Two of these close the middle of a control cabinet, one on each side of a robot's pedestal. They are the cabinet's last panels, fitted after the arm's foot is bolted down, and come off for service.

Measure from the arm's upright axis and from the deck. The cabinet's outer side is 175 mm from the axis and its roof 960 mm above the deck. The neighbouring panels end 115.5 mm either side of the axis. Behind each of those seams, a steel strip welded to the neighbour holds a foam strip against the cover's inner face, from 99 to 111 mm out. Another foam strip, 3 mm high, lies on the deck under the skin.

M5 threads wait in a steel sole, 173 mm from the axis and 11 mm up, and in a top plate at 958 mm, 140 mm from the axis; both pairs are at ±99 mm. The arm's foot is 200 mm square and stands on that plate.

The cabinet is IP54 and powder coated. No load but a leaning hand. 600 a year.

The cabinet holds 230 V mains, so each cover is earthed. A bought M6 stud is welded to its inner face, 410 mm above the deck and 60 mm left of the middle as seen from outside, and is masked for the coat.

A single bend makes both the side and the strip of roof, so there is no seam at the upper edge where water would stand.

The cover is 229 mm wide, which leaves 1 mm to each neighbour. Its side is flat out to the edges, so the foam strips bear on it over their whole length. The lower edge ends 2.2 mm above the deck and squeezes the 3 mm foam by about a quarter. The roof strip stops 2 mm short of the arm's foot, so the cover slides in sideways with the arm in place.

Bare on the top plate, the roof strip would not be tight enough for IP54: water that stands in the 2 mm gap at the foot could creep under it into the cabinet. So once the cover is screwed down, a bead of neutral-cure silicone fills that gap along the strip's inner edge, and the 1 mm gaps at its two ends; it is cut and renewed at each service. The two roof screws go in with silicone under their heads, since their holes lead under the strip too. The bead keeps water at the foot from running off, and the neighbours' roofs end on the same plate: their designers are asked for the same bead along the 204 mm of each edge that lies between the two covers.

DC01 sheet of 2 mm resists a leaning hand, because the steel strips behind the foam back both its upright edges, and bends cleanly with a 2 mm inside radius.

Two holes of 6 mm at the foot and two of 6.5 mm in the roof give the M5 screws play for the welded pedestal's tolerance. Cut edges are broken by 0.3 mm, for hands and for the coat.

CAD program (build123d, mm):

```python
"""Middle cover, without its earth stud, drawn in its place on the -y side. The arm's axis is z, which starts at the floor, 190 mm below the deck."""

from functools import cache
from build123d import *

DOWN = (Align.CENTER, Align.CENTER, Align.MAX)
CLEAR = {2.5: 2.9, 3: 3.4, 4: 4.5, 5: 5.5, 6: 6.6, 8: 9, 10: 11, 12: 13.5, 14: 15.5, 16: 17.5}
EDGE_BREAK = 0.3  # brushed, since the sheet is too large to tumble
DECK = 190
CAB_W = 350
CAB_TOP = 1150
SHEET = 2
SEAM_X = 115
SEAM_GAP = 0.5
CAB_BOTTOM = DECK + 2.2
SOLE_SCREW_Z = DECK + 11
MIDDLE_SCREW_X = (-99, 99)
MIDDLE_TOP_SCREWS = [(-99, -140), (99, -140)]
FOOT_PLATE = 200  # the roof strip stops 2 short of it; silicone fills that gap once the cover is screwed down


def spots(points, z=0.0):
    return [Pos(x, y, z) for x, y in points]


def drill(places, d, depth):
    """Holes that go down from each place."""
    with Locations(*places):
        Cylinder(d / 2, depth, align=DOWN, mode=Mode.SUBTRACT)


def folded(points, t, radius, plane=Plane.XY):
    """The section of a sheet that is bent along a line of corners; the metal lies to the left of the line."""
    line = [Vector(p) for p in points]
    ways = [(b - a).normalized() for a, b in zip(line, line[1:])]
    lefts = [Vector(-w.Y, w.X) for w in (ways[0], *ways, ways[-1])]
    other = [p + (a + b) * (t / (1 + a.dot(b))) for p, a, b in zip(line, lefts, lefts[1:])]
    with BuildSketch() as section:
        Polygon(*line, *reversed(other), align=None)
        for k in range(1, len(line) - 1):
            outside, inside = (line[k], other[k]) if ways[k - 1].cross(ways[k]).Z > 0 else (other[k], line[k])
            fillet(section.vertices().sort_by_distance(inside)[0], radius)
            fillet(section.vertices().sort_by_distance(outside)[0], radius + t)
    return plane * section.sketch


def break_edges(sheet, t, size):
    """Chamfers the cut edges along both faces of a sheet, but for those in its bend reliefs. A size of 0 leaves them square, as the laser cuts them."""
    def square(edge):
        one, other = [face.normal_at(edge @ 0.5) for face in sheet.faces() if edge in face.edges()]
        return abs(one.dot(other)) < 0.01

    if size:
        chamfer([edge for edge in sheet.edges() if edge.length > 2 * t + size and square(edge)], size)


def wall(origin, outward):
    """An upright face: z out of it, y up."""
    return Location(Plane(origin, x_dir=Vector(0, 0, 1).cross(Vector(outward)), z_dir=outward))


SIDES = {side: wall((0, side * CAB_W / 2, 0), (0, side, 0)) for side in (-1, 1)}  # -1: toward -y, where this cover is drawn; 1: toward +y


def on_side(side, points, inward=0.0):
    """Places on a side of the cabinet, from (x, z)."""
    return [SIDES[side] * Pos(-side * x, z, -inward) for x, z in points]


def sole_screws(side, xs, inward=0.0):
    return on_side(side, [(x, SOLE_SCREW_Z) for x in xs], inward)


@cache
def make_middle_cover(edge_break=EDGE_BREAK):
    y = -CAB_W / 2
    with BuildPart() as cover:
        extrude(folded([(-FOOT_PLATE / 2 - 2, CAB_TOP), (y, CAB_TOP), (y, CAB_BOTTOM)], SHEET, SHEET, Plane.YZ), amount=SEAM_X - SEAM_GAP, both=True)
        break_edges(cover, SHEET, edge_break)
        drill(sole_screws(-1, MIDDLE_SCREW_X), CLEAR[5] + 0.5, SHEET)
        drill(spots(MIDDLE_TOP_SCREWS, CAB_TOP), CLEAR[5] + 1, SHEET)
    return cover.part


result = make_middle_cover()
```
